Turned by a gear, this part moves a bronze nut, Tr16x4 and 28 mm high, through the 59 mm stroke of a gate valve. Heights are from the top face of two stacked 6304 bearings, 20 mm in the bore and 15 mm wide each, with inner rings 30.2 mm outside: the nut works between −131 and −44 mm, and the stem below it is hollow, 17 mm wide and 66 mm deep; above, a gear of 12 mm bore with a 4 mm keyway stands on the upper ring, an M10 lock nut 11.4 mm high clamps it at 18.5 mm, and a cover lies at 32 mm. A forced handwheel gives 15 N·m and 10.7 kN in either direction, the shop that makes 300 a year has no hardening furnace, and the valve must stay put without power.

Forced open, the nut pulls the whole screw down against the lock nut. The M10 thread's relief is the thinnest place: 10,700/(π/4 × 7.8²) = 224 MPa. Bar of 42CrMo4, bought heat-treated, bears that and needs no furnace after turning.

A 27 mm collar supports the lower inner ring without reaching past it. The 20 mm journal ends 0.5 mm below the upper ring's face, so the gear clamps the rings and not the shaft.

The thread runs down to −135 mm. Behind its 2.5 mm chamfer, the nut is still fully engaged at its lowest. At the nut's highest, the tip reaches 63 mm into the stem, 3 mm short of the bottom. An 11 mm relief starts 2 mm above the nut's top position.

The key carries 15/0.006 = 2.5 kN, or 145 MPa on the 8 × 2.16 mm side of its seat. The thread climbs 4/(π × 14) = 0.09, so it holds by itself if friction exceeds that.

The model, in CadQuery:

```python
"""Lead screw."""

from math import radians, tan
import cadquery as cq

RELIEF_D, RELIEF_W = {6: 4.4, 10: 7.8, 16: 11}, {6: 2, 10: 2.5, 16: 8}
RING_PRESS = {5: 0.005, 20: 0.01}
AXLE_D = 5
BEARINGS = {625: (AXLE_D, 8.5, 16, 5), 6304: (20, 30.2, 52, 15)}  # bore, inner ring, outside, width
BEARING_BORE, _, BEARING_D, BEARING_W = BEARINGS[6304]
SCREW_D, LEAD, SCREW_TIP, SCREW_JOURNAL, GEAR_SEAT = 16, 4, -135, -0.5, 16.5  # Tr16x4, heights from the upper bearing's top face
THREAD_DEPTH, THREAD_ROOT_W = 2.25, 1.45
COLLAR_D = 27
COLLAR_T = 4
GEAR_BORE = 12
SCREW_END = 31
KEY_W = 4
KEY_L = 12
KEY_SINK = 2.5
KEY_AT = 9.5


def steps(start, *lengths):
    """A stepped round along z, from start through each (diameter, end)."""
    profile = cq.Workplane("XZ").moveTo(0, start)
    for d, end in lengths:
        profile = profile.lineTo(d / 2, start).lineTo(d / 2, end)
        start = end
    return profile.lineTo(0, start).close().revolve(360, (0, 0, 0), (0, 1, 0))


def thread_turn(crest_d, way):
    """One turn of a right-hand trapezoidal groove, cut outward (1) or inward (-1) from the crest."""
    root, depth = crest_d / 2 + way * THREAD_DEPTH, THREAD_DEPTH + 0.3
    narrow, wide = THREAD_ROOT_W / 2, THREAD_ROOT_W / 2 + depth * tan(radians(15))
    return (
        cq.Workplane("XZ")
        .polyline([(root, -narrow), (root, narrow), (root - way * depth, wide), (root - way * depth, -wide)])
        .close()
        .sweep(cq.Wire.makeHelix(LEAD, LEAD, root), isFrenet=True)
    )


def key_seat(shaft_d):
    """A round-ended seat for a parallel key on the +x side of a shaft."""
    return (
        cq.Workplane("YZ", origin=(shaft_d / 2, 0, 0))
        .center(0, KEY_AT)
        .slot2D(KEY_L, KEY_W, 90)
        .extrude(-KEY_SINK)
    )


collar, groove = -2 * BEARING_W - COLLAR_T, thread_turn(SCREW_D, -1)
result = (
    steps(SCREW_TIP, (SCREW_D, collar - RELIEF_W[16]), (RELIEF_D[16], collar), (COLLAR_D, -2 * BEARING_W),
          (BEARING_BORE + RING_PRESS[BEARING_BORE], SCREW_JOURNAL), (GEAR_BORE, GEAR_SEAT), (RELIEF_D[10], GEAR_SEAT + RELIEF_W[10]), (10, SCREW_END))
    .faces("<Z").edges().chamfer(2.5)
    .faces(">Z").edges().chamfer(1)
    .cut(key_seat(GEAR_BORE))
)
for z in range(SCREW_TIP - LEAD, collar - RELIEF_W[16] + 1, LEAD):
    result = result.cut(groove.translate((0, 0, z)))
```
